Keep the warmth of a 400 W computer off a block of granite that carries a microscope, and lead the computer's exhaust out behind the stone. Measure from the middle of the computer's front lower edge, on its steel shelf: the computer is 430 wide, 480 deep and 177 high and blows rearward; the granite's underside is 208.6 above the shelf and its rear face is at 530. The shelf has M3 threads 232 to each side, at 20 and 360 from the front, and guide rails limit the width to 239 each side. Two M5 button heads that hold the shelf, 9.5 across and 2.8 high, lie 430 from the front, 221.5 to the left and 242.5 to the right. 60 a year, in clean-room air.

A bare bright surface reflects radiant heat, and air on both sides carries off the rest, so this is a plain tunnel in 1.52 aluminium sheet, left uncoated. Laser cutting and four folds make it in one piece.

It is 446 wide and 188 high outside. That leaves 6.5 of air beside the computer, 9.5 above it, and 20.6 between the shield and the stone. It begins 15 ahead of the computer and runs for 565, so its mouth lies 20 behind the granite's rear face and the exhaust rises clear of the stone. Feet 15 wide turn outward to the shelf's four threads, where a driver reaches them from above between wall and guide rail. Over the last 150 the feet and the lowest 40 of the walls are cut away, to clear the two screw heads on the shelf.

CAD program (FreeCAD, mm):

```python
"""Heat shield. Bright, with air on both sides: it keeps the computer's warmth off the granite, and leads its exhaust out behind the stone.

x runs from the computer's middle, z up from the shelf, and y rearward, with the computer's front at y = 400.
"""

import FreeCAD as App
import Part
from FreeCAD import Vector


def grid(us, vs):
    return [(u, v) for u in us for v in vs]


def pair(half, middle=0):
    return (middle - half, middle + half)


SHEET = 1.52
CLEAR = {2: 2.4, 3: 3.4, 4: 4.5, 5: 5.5, 6: 6.6, 8: 9, 12: 13.5}
SHIELD_W, SHIELD_H, SHIELD_FOOT, SHIELD_Y, SHIELD_NOTCH = 446, 188, 15, (385, 950), (800, 40)  # over the computer
SHIELD_SCREWS = grid(pair(SHIELD_W / 2 + 9), (420, 760))


def round_bends(shape, radius, corners):
    """Round the edges along y that pass through corners (x, z), on both sides of the middle."""
    edges = [
        e for e in shape.Edges
        if any(abs(abs(e.CenterOfMass.x) - x) < 1e-4 and abs(e.CenterOfMass.z - z) < 1e-4 for x, z in corners)
    ]
    return shape.makeFillet(radius, edges)


outer = SHIELD_W / 2
inner = outer - SHEET
side = [(outer + SHIELD_FOOT, SHEET), (outer, SHEET), (outer, SHIELD_H)]
under = [(outer + SHIELD_FOOT, 0), (inner, 0), (inner, SHIELD_H - SHEET)]

# The section of a bent sheet
near = side + [(-x, z) for x, z in side[::-1]]
far = under + [(-x, z) for x, z in under[::-1]]
points = [Vector(x, SHIELD_Y[0], z) for x, z in near + far[::-1]]
section = Part.Face(Part.makePolygon(points + points[:1]))
shield = section.extrude(Vector(0, SHIELD_Y[1] - SHIELD_Y[0], 0))

# Bends: one thickness inside, two outside
shield = round_bends(shield, SHEET, [side[1], under[2]])
shield = round_bends(shield, 2 * SHEET, [under[1], side[2]])

notch = Part.makeBox(2 * SHIELD_W, SHIELD_Y[1] - SHIELD_NOTCH[0], SHIELD_NOTCH[1], Vector(-SHIELD_W, SHIELD_NOTCH[0], 0))
shield = shield.cut(notch)

for x, y in SHIELD_SCREWS:
    shield = shield.cut(Part.makeCylinder(CLEAR[3] / 2, SHEET, Vector(x, y, 0)))

result = shield
Part.show(result)
```
